Design the fixed top skin of a low towing vehicle's welded body. Positions: x forward from the drive axle, y from the middle, z from the floor.

- It closes the body between two side walls, inner faces at y ±216, and meets the tail wall's inner face at x -1,031.
- The walls' top edges are level at z 340 as far as x 270, then fall straight to z 280 at x 760. The skin lies flush with them.
- Tubes 40 mm wide run beneath it along both side walls, except between x -228 and -85. There a 10 mm plate with its own holes for the pins lies under the skin from x -210.
- Two lift-off lids lie flush in it, both 376 mm wide with R10 corners. The rear one spans x -1,005 to -223. The front one starts at x -129 and runs past the skin's front end; its rear corners are cut off by 30 along x and 48 across.
- Two upright 55 mm pins slide through at x -152, y ±182, without touching.
- Boxes and tools get put on it. Indoors, dry.
- 300 a year.

The lids take most of the area, so what remains is a frame: a 27 mm strip along each wall, a narrow band at the tail and a 92 mm band between the lids. I keep it in one piece. One laser cut then sets both lid openings and both pin holes to each other, which separate welded strips would not do.

It is 3 mm S235, which welds readily to the walls. The long strips would be limp alone, but the tubes lie under them. A single bend of 7° at x 270 follows the walls' top edge.

The openings leave 1 mm round each lid. The pin holes are 57 mm, 1 mm clear all round, and leave 5.5 mm of metal toward the side wall. The front opening follows the lid's cut corners, which keeps metal round the front of the pin holes. At its front end the skin is open, so the front lid can run on over the nose.

CAD program (build123d, mm):

```python
"""Deck."""

import math
from build123d import *

SIDES = (-1, 1)  # right, left; x points to the nose, and the origin lies on the floor under the drive axle
TAIL, KINK, SEAM = -1035, 270, 760
HALF = 220
DECK = 340
BROW = 280
WALL = 4
SKIN = 3
INNER = HALF - WALL
SLOPE = math.degrees(math.atan2(DECK - BROW, SEAM - KINK))
ON_SLOPE = Pos(KINK, 0, DECK) * Rot(0, SLOPE, 0)
SKIN_BEND = 4
LID_HALF, LID_GAP, LID_R = 188, 1, 10
REAR_LID, FRONT_LID = (-1005, -223), (-129, 814)
FRONT_LID_CORNER = (30, 48)  # cut back to clear the tow pins
CHIN_X = 890
PIN_X = -152
PIN_D = 55
PIN_Y = 182  # as far out as a guide fits inside the wall


def outline(corners, plane=Plane.XY):
    """A sketch through corners (u, v) or (u, v, radius)."""
    with BuildSketch() as sketch:
        Polygon(*(c[:2] for c in corners), align=None)
        for u, v, radius in (c for c in corners if len(c) == 3):
            fillet(sketch.vertices().sort_by_distance((u, v, 0))[0], radius)
    face = sketch.sketch.face()
    return plane * (face if face.normal_at().Z > 0 else -face)


def folded(line, t, radius, plane=Plane.XZ):
    """The section of a bent sheet: one face follows the line, and the metal lies to its right."""
    points = [Vector(*p) for p in line]
    ways = [(b - a).normalized() for a, b in zip(points, points[1:])]
    near, far = [], []
    for k, p in enumerate(points):
        a, b = ways[max(k - 1, 0)], ways[min(k, len(ways) - 1)]
        q = p + Vector(a.Y + b.Y, -a.X - b.X) * (t / (1 + a.dot(b)))
        turn = a.cross(b).Z
        radii = ((), ()) if abs(turn) < 1e-9 else ((radius,), (radius + t,)) if turn > 0 else ((radius + t,), (radius,))
        near.append((p.X, p.Y, *radii[0]))
        far.append((q.X, q.Y, *radii[1]))
    return outline(near + far[::-1], plane)


def holes(points, d, depth=None, on=Location()):
    """Holes square to the plane that on places."""
    with Locations(*(on * Pos(*p) for p in points)):
        Hole(d / 2, depth)


def span(x0, x1, half):
    return [(x0, -half), (x1, -half), (x1, half), (x0, half)]


def rear_lid_plan():
    return outline([(*p, LID_R) for p in span(*REAR_LID, LID_HALF)])


def front_lid_plan(end):
    right = [(FRONT_LID[0], FRONT_LID_CORNER[1] - LID_HALF), (FRONT_LID[0] + FRONT_LID_CORNER[0], -LID_HALF), (end, -LID_HALF)]
    return outline([(x, s * y, LID_R) for s, corners in ((1, right), (-1, right[::-1])) for x, y in corners])


DECK_LINE = [(KINK, DECK), (SEAM, BROW)]

with BuildPart() as deck:
    end = (ON_SLOPE * Pos(math.dist(*DECK_LINE), 0, 0)).position
    extrude(folded([(TAIL + WALL, DECK), (KINK, DECK), (end.X, end.Z)], SKIN, SKIN_BEND), INNER, both=True)
    for plan in (rear_lid_plan(), front_lid_plan(CHIN_X)):
        extrude(Face(plan.outer_wire().offset_2d(LID_GAP)), DECK + 1, both=True, mode=Mode.SUBTRACT)
    holes([(PIN_X, s * PIN_Y) for s in SIDES], PIN_D + 2)

result = deck.part
```
